A pipe cutter's lower yoke swings shut against its frame and must lock there by itself. This part does the locking. Measure from its pivot, a 10.01 x 50 mm dowel fixed in a frame leg 19.86 mm thick, whose outer edge is 15.5 mm outboard of the pivot.

- To hold: a 10.01 mm catch pin 39 mm straight below the pivot. It stands out on both sides of a 34 mm thick yoke, to 25 mm from the mid-plane, and rises 0.6 mm more as the yoke is pushed home.
- Pull: up to 4 kN downward; it must not work open.
- Spring: 9.5 mm outside, 6.9 inside, 28 mm long when shut. Its upper end is on the frame, 22 mm outboard of the pivot and 7 mm above. It gives 42 N shut, 70 N open.
- Release: gloved thumb, at most 40 N, with the pull off.
- Room outboard of the pivot: 60 mm.
- Outdoors, painted surroundings, 2,000 a year.

Two hooks, one on each side of the yoke, share the pull evenly. I join them by a back and cast the whole in ductile iron with a core between the cheeks. Only the hook seats are milled and the pivot drilled, to 10.1 mm.

The cheeks are 6.5 mm thick and 37 mm apart, 1.5 mm clear of the yoke on each side. Inner hubs reach in to 22 mm apart and centre the latch on the leg. Each cheek carries 2 kN about 16 mm off the middle of a section roughly 22 x 6.5 mm: 61 + 14 = 75 MPa.

The seat rises about 2.5 degrees toward the hook's tip, so the pull draws the hook in. The nose below is sloped, so a closing yoke lifts the latch by itself.

A ledge 21 mm below the pivot, with a peg, seats the spring. The thumb tail reaches 51 mm above the pivot. Pressed at 48 mm it takes 42 x 22 / 48 = 19 N, and about 34 N at the end.

CAD program (CadQuery, mm):

```python
"""Latch, drawn from its pivot, with outboard at -X.

PIVOT_X, PIVOT_Y, LATCH_Y, LEG_X, LATCH_LEG_X and SPRING_X are places on the whole cutter, from its middle and the line of the yoke's wheels.
"""

import math

import cadquery as cq

DRAFT = 1.5
EDGE_R = 2
PIN_D = 10  # latch and catch pins, nominal
PIVOT_X, PIVOT_Y = 109, 42  # catch pin; the latch's own pivot is straight above it, at LATCH_Y
LATCH_Y = 81
LEG_X = 124
LATCH_LEG_X = LEG_X + 0.5
LATCH = [(-36, 34, 2), (-37, -14, 150), (-23, -60, 10), (-6, -61.5, 10), (4, -45.5, 3), (4, -42, 1.9), (-4, -41.5, 2.5), (-3.5, -34, 5), (12.5, 4.5, 9)]
LATCH_IN, LATCH_HALF = 18.5, 25
HUB_D, HUB_IN = 16, 11  # inner bosses that centre it on the leg
TAIL, TAIL_HALF = [(-35.5, 51, 3), (-35.8, 15, 3), (-28, 15, 3), (-28, 51, 3)], 16
LATCH_BEVEL = [(-33.5, 30), (-23.5, -52)]
LEDGE_X, LEDGE_Y = PIVOT_X - LATCH_LEG_X - 1.5, -21  # lower seat of the spring; it clears the leg until the yoke is open
LATCH_ROOM = [(-29.5, 62, 3), (-29.5, LEDGE_Y, 2.6), (LEDGE_X, LEDGE_Y, 1.5), (LEDGE_X, LEDGE_Y - 8, 1.5), (-48, LEDGE_Y - 8, 3), (-48, -72, 3), (24, -72, 3), (24, 62, 3)]  # leaves back and ledge
HOOK_Y = PIVOT_Y - LATCH_Y - PIN_D / 2 - 0.1
HOOK = [(12, HOOK_Y + 0.6, 0), (12, -10, 0), (6.5, -10, 0), (-8.2, HOOK_Y - 0.3, 5.3)]  # milled seat; it rises to the tip, so that load draws the hook in
LATCH_HOLE = 10.1
SPRING_X = -131
PEG_D, PEG_L = 5.5, 4


def outline(corners):
    """A closed outline through (x, y, radius) corners."""
    sketch = cq.Workplane("XY")
    for i, (x, y, r) in enumerate(corners):
        corner = cq.Vector(x, y)
        back = (cq.Vector(*corners[i - 1][:2]) - corner).normalized()
        ahead = (cq.Vector(*corners[(i + 1) % len(corners)][:2]) - corner).normalized()
        half_angle = back.getAngle(ahead) / 2
        setback = r / math.tan(half_angle)
        start = corner + back * setback
        sketch = sketch.lineTo(start.x, start.y) if i else sketch.moveTo(start.x, start.y)
        if r:
            middle = corner + (back + ahead).normalized() * (r / math.sin(half_angle) - r)
            end = corner + ahead * setback
            sketch = sketch.threePointArc((middle.x, middle.y), (end.x, end.y))
    return sketch.close()


def drafted(sketch, half, edge_r):
    """The upper half of a cast slab, drafted from the parting plane, with a rounded rim."""
    return sketch.extrude(half, taper=DRAFT).faces(">Z").edges().fillet(edge_r)


def peg(x, y):
    return (
        cq.Workplane("XZ", origin=(x, y - 1, 0))
        .circle(PEG_D / 2)
        .extrude(-(PEG_L + 1))
        .faces(">Y")
        .edges()
        .fillet(2.5)
    )


def latch_blank():
    """The outside of the latch, with its crowned back and thumb tail."""
    along = cq.Vector(*LATCH_BEVEL[1]) - cq.Vector(*LATCH_BEVEL[0])
    bevel = (
        cq.Workplane(cq.Plane((*LATCH_BEVEL[0], 0), (-along.y, along.x, 0), (along.x, along.y, 0)))
        .moveTo(1, LATCH_HALF + 0.5)
        .lineTo(-15, LATCH_HALF + 0.5)
        .lineTo(-15, 10)
        .lineTo(-9, 10)
        .radiusArc((1, LATCH_HALF + 0.5), 22)
        .close()
        .extrude(100, both=True)
    )
    return (
        drafted(outline(LATCH), LATCH_HALF, 1.2)
        .cut(bevel)
        .union(drafted(outline(TAIL), TAIL_HALF, 2))
        .mirror("XY", union=True)
    )


def latch_room():
    """The core between the cheeks."""
    hub = cq.Solid.makeCone(HUB_D / 2 - 0.5, HUB_D / 2, LATCH_IN - HUB_IN, pnt=cq.Vector(0, 0, HUB_IN))
    return (
        drafted(outline(LATCH_ROOM), LATCH_IN, EDGE_R)
        .cut(cq.Workplane(obj=hub))
        .faces(">Z")
        .edges(cq.selectors.RadiusNthSelector(-1))
        .fillet(EDGE_R)
        .mirror("XY", union=True)
        .cut(peg(SPRING_X + PIVOT_X, LEDGE_Y))
    )


result = (
    latch_blank()
    .cut(latch_room())
    .cut(outline(HOOK).extrude(LATCH_HALF, both=True))
    .cut(cq.Workplane("XY").circle(LATCH_HOLE / 2).extrude(LATCH_HALF, both=True))
)
```
